- Lower half of the gearbox that turns a robot vacuum's side brush; the same piece serves left and right.
- Datum: output axis (0, 0), z 0 at the underside of the gear room, z up; mm.
- Output gear: 33.7 across, z 1.8 to 5.6; its 6 mm shaft leaves downward through a bush 9 x 4.5, at z −5 to −0.5.
- Second gear at (19.5, 0): 33.7 across, up to z 9.3, on a 2 mm pin held here, lower end z −3.1.
- Lid with the motor: joint at z 11.5.
- Robot's floor: hole 12.6 on the output axis, reached down to z −7; two posts at (9.75, ±21.5), tops z 9.9, for 2.2 mm screws through lid and case.
- Output torque 0.1 N m at peak, 150 rpm.
- Hair and dust from below; grease inside.
- Felt washer 13 x 6 x 1.4 on the shaft, above the brush's hub: bears on this piece's lower end at z −7 and keeps them out.
- 200,000 a year.

Bush and pin must stand parallel and 19.5 mm apart, so both seats belong in one moulding. ABS is stiff enough, holds its size, and grips a pressed bush and pin. All features draw along z in a two-plate mould.

The tub follows the two gears as a pair of overlapping circles of radius 19.3. Its wall is 1.6 mm and its floor 1.5, which leaves at least 0.5 mm sideways round the teeth and 0.3 mm under the output gear. Floor corners have a radius of 0.8.

Below, a 12.3 mm spigot carries the bush and drops into the 12.6 hole, so it centres the gearbox in the robot. It narrows to a 7.6 opening under the bush. The pin sits in a blind seat with 4.6 mm of grip, closed below against dust.

A 1.6 mm flange at the joint spreads into two ears on the posts. At peak torque each screw sees only 0.1 / 0.043 = 2.3 N sideways.

The model, in CadQuery:

```python
"""Brush case."""

from math import radians, tan
import cadquery as cq

SIDES = (1, -1)  # the ears, toward +y and -y
DRAFT = 0.6
CLEAR = 2.5
PINION = (0.5, 12, 0.3)
WHEEL_66 = (0.5, 66, -0.3)
PIN_D = 2
BUSH_OD = 9
DISH_Z = 19
GEARBOX_Z = 26.5
GEARBOX_R = 19.3
GEARBOX_H = 11.5
GEARBOX_EAR = 21.5


def apart(first, second):
    """Centre distance of two gears."""
    return first[0] * (first[1] + second[1]) / 2


IDLER = (apart(PINION, WHEEL_66), 0)
GEARBOX_EARS = [(IDLER[0] / 2, s * GEARBOX_EAR) for s in SIDES]


def at_height(z):
    return cq.Workplane("XY", origin=(0, 0, z))


def drafted(r, top, bottom, draft=DRAFT, at=(0, 0)):
    """A round boss of radius r at its top; it narrows downward by the draft."""
    height = top - bottom
    foot = r - height * tan(radians(draft))
    return cq.Workplane(obj=cq.Solid.makeCone(foot, r, height, cq.Vector(at[0], at[1], bottom)))


PIN_SEAT = PIN_D - 0.02
IDLER_PIN_Z = -3.1


def bush_seat(mouth, floor):
    """It grips over 2.8 mm above the floor, and is led in by a cone."""
    r, grip = BUSH_OD / 2 - 0.04, floor + 2.8
    return (
        cq.Workplane("XZ")
        .polyline([(0, floor), (r, floor), (r, grip), (r + 0.3, mouth), (0, mouth)])
        .close()
        .revolve(360, (0, 0, 0), (0, 1, 0))
    )


SPIGOT_Z = DISH_Z + 0.5 - GEARBOX_Z


def gearbox_body(bottom, draft, by=0):
    """Two round drums, side by side, about the pinion and the idler."""
    drum = drafted(GEARBOX_R + by, GEARBOX_H, bottom, draft)
    middle = IDLER[0] / 2
    return drum.union(drum.rotate((middle, 0, 0), (middle, 0, 1), 180))


def gearbox_flange(thickness=1.6, r=3.2, draft=0.8):
    foot = r - thickness * tan(radians(draft))
    return (
        at_height(GEARBOX_H - thickness)
        .center(IDLER[0] / 2, 0)
        .slot2D(2 * (GEARBOX_EAR + foot), 2 * foot, 90)
        .workplane(offset=thickness)
        .slot2D(2 * (GEARBOX_EAR + r), 2 * r, 90)
        .loft(ruled=True)
    )


def inside_corner(edge):
    """The roots of the spigot and the boss, and the rim of the pocket's floor."""
    return edge.geomType() == "CIRCLE" and -0.01 < edge.Center().z < 1.51 and edge.radius() < GEARBOX_R - 1


case = (
    gearbox_body(0, 0.8)
    .union(gearbox_flange())
    .union(drafted(12.3 / 2, 0, SPIGOT_Z))
    .union(drafted(5 / 2, 0, IDLER_PIN_Z - 1, 1, IDLER))
    .cut(gearbox_body(1.5, DRAFT, by=-1.6))
)
case = case.edges().filter(inside_corner).fillet(0.8)
case = (
    case.cut(bush_seat(1.5, SPIGOT_Z + 2))
    .cut(at_height(SPIGOT_Z).circle(7.6 / 2).extrude(-SPIGOT_Z))
    .cut(at_height(IDLER_PIN_Z).center(*IDLER).circle(PIN_SEAT / 2).extrude(2 - IDLER_PIN_Z))
    .cut(at_height(0).pushPoints(GEARBOX_EARS).circle(CLEAR / 2).extrude(GEARBOX_H))
)

result = case
```
